In the nose of a survey drone a 500 g battery, 96 × 47 × 48 mm, hangs under a tray by two 20 mm straps. With the nose tip as datum, x aft and z up, four M3 threads face down at x = 138 and 244, y = ±20, z = 29. The battery's centre is set between x = 121 and 153 to balance the aircraft; a stop behind it is clamped by an M3 screw anywhere from x = 179 to 217. The screw's nut lies on top of the tray and is kept from turning by two tongues that reach 2 mm down into it, 14 mm long over both and 3 mm wide. At the front, from x = 62.2 to 65.2, a 3 mm wall is glued on, with a notch 16.2 mm wide and 3 mm high. The body's inner radius is 34 mm at x = 65 and 42 mm at x = 100, and the tray enters through an opening 57 mm wide. A hard landing pulls the battery down with 88 N. Yearly need: 40.

This is a flat plate with many openings, so 3 mm plywood, laser-cut and varnished, is light and quick to make. The four screw holes are countersunk from below, so no head presses on the battery.

It is 54 mm wide, to pass the 57 mm opening. At the front it narrows to 30 mm: at full width its corners would stand 40 mm from the axis, where the body has only 34. A 16 mm tenon takes the front wall.

The straps sit in edge notches at x = 122 and 154, 16 mm either side of the front screws. With the battery midway each strap carries 44 N, so the moment at the screws is 44 × 16 = 704 N mm. With 40.6 mm of wood left there, the stress is 704 / (40.6 × 3² / 6) = 12 MPa, against roughly 40 for good plywood along its face grain, which must therefore run along x. Fully forward, the front strap takes nearly all 88 N: the moment doubles to 1408 N mm and the stress to 1408 / (40.6 × 3² / 6) = 23 MPa, which the wood still bears. This is why the plate has no opening between the front screws: one 20 mm wide, like that ahead of them, would leave 20.6 mm of wood, and the stress would reach 46 MPa, 6 too many.

A slot 52 × 3.4 mm gives the stop 38 mm of travel.

The model, in CadQuery:

```python
"""Battery tray. The battery hangs under it. x runs from the nose tip; z = 0 is the tray's underside, 26 mm above the tip"""

import cadquery as cq

SIDES = (1, -1)  # right, left
GAP = 0.2  # between the nose frame and the tray
M3_CLEAR = 3.4
HEAD_RATIO = 2.24  # countersunk head over thread
HANGER_T = 2
NOSE_FRAME = 61
TRAY_FRAME = 138
SKID_FRAME = 250
PLY, DECK_W, DECK_SCREW_Y = 3, 54, 20
TRAY_X = (NOSE_FRAME + HANGER_T / 2 + GAP, SKID_FRAME)
TRAY_SCREWS = (TRAY_FRAME, SKID_FRAME - 6)
TRAY_NOSE_W, TRAY_TAPER, TRAY_TENON = 30, 35, 16
BATTERY = (96, 47, 48)
BATTERY_PAD_X = (84, 166)
BUFFER, BUFFERS = (44, 44, 8), 3  # foam layers between the front wall and the battery; one to five of them set its place
BATTERY_X = TRAY_X[0] + PLY + BUFFERS * BUFFER[2] + BATTERY[0] / 2
STOP_X = BATTERY_X + BATTERY[0] / 2
STOP_SCREW = 12
STOP_TRAVEL = (-18, 20)
SLIDER = (14, 10, 5.5)
STRAP_W = 20
STRAP_X = (TRAY_FRAME - 16, TRAY_FRAME + 16)


def countersink(places, d, clear):
    """The seat of an ISO 10642 screw whose head lies at the current place."""
    return places.cskHole(clear, HEAD_RATIO * d, 90)


DECK_HOLES = {
    "tray": [(x, side * DECK_SCREW_Y) for x in TRAY_SCREWS for side in SIDES],
}


def window(x, length, width, radius):
    return cq.Workplane("XY").center(x, 0).rect(length, width).extrude(PLY).edges("|Z").fillet(radius)


def tray_plate():
    shoulder = TRAY_X[0] + PLY
    half = [(TRAY_X[0], TRAY_TENON / 2), (shoulder, TRAY_TENON / 2), (shoulder, TRAY_NOSE_W / 2), (shoulder + TRAY_TAPER, DECK_W / 2), (TRAY_X[1], DECK_W / 2)]
    straps = (  # the straps pass here
        cq.Workplane("XY")
        .pushPoints([(x, side * (BATTERY[1] / 2 + 5)) for x in STRAP_X for side in SIDES])
        .rect(STRAP_W + 2, 10)
        .extrude(PLY)
    )
    stop_slot = (  # the stop slides here
        cq.Workplane("XY")
        .center(STOP_X + STOP_SCREW + sum(STOP_TRAVEL) / 2, 0)
        .rect(STOP_TRAVEL[1] - STOP_TRAVEL[0] + SLIDER[0], M3_CLEAR)
        .extrude(PLY)
    )
    return (
        cq.Workplane("XY")
        .polyline([(x, -y) for x, y in half] + half[::-1])
        .close()
        .extrude(PLY)
        .cut(straps)
        .edges("|Z")
        .filter(lambda e: e.Center().x > shoulder + 1)
        .fillet(1)
        .cut(stop_slot)
        .cut(window(sum(BATTERY_PAD_X) / 2 - 20, 32, 20, 6))  # ahead of the front screws only: the wood between them carries the straps' pull
        .cut(window(TRAY_SCREWS[1] - 7, 14, 26, 4))
    )


tray = countersink(
    tray_plate().faces("<Z").workplane(origin=(0, 0, 0)).pushPoints(DECK_HOLES["tray"]),
    3,
    M3_CLEAR,
)

result = tray
```
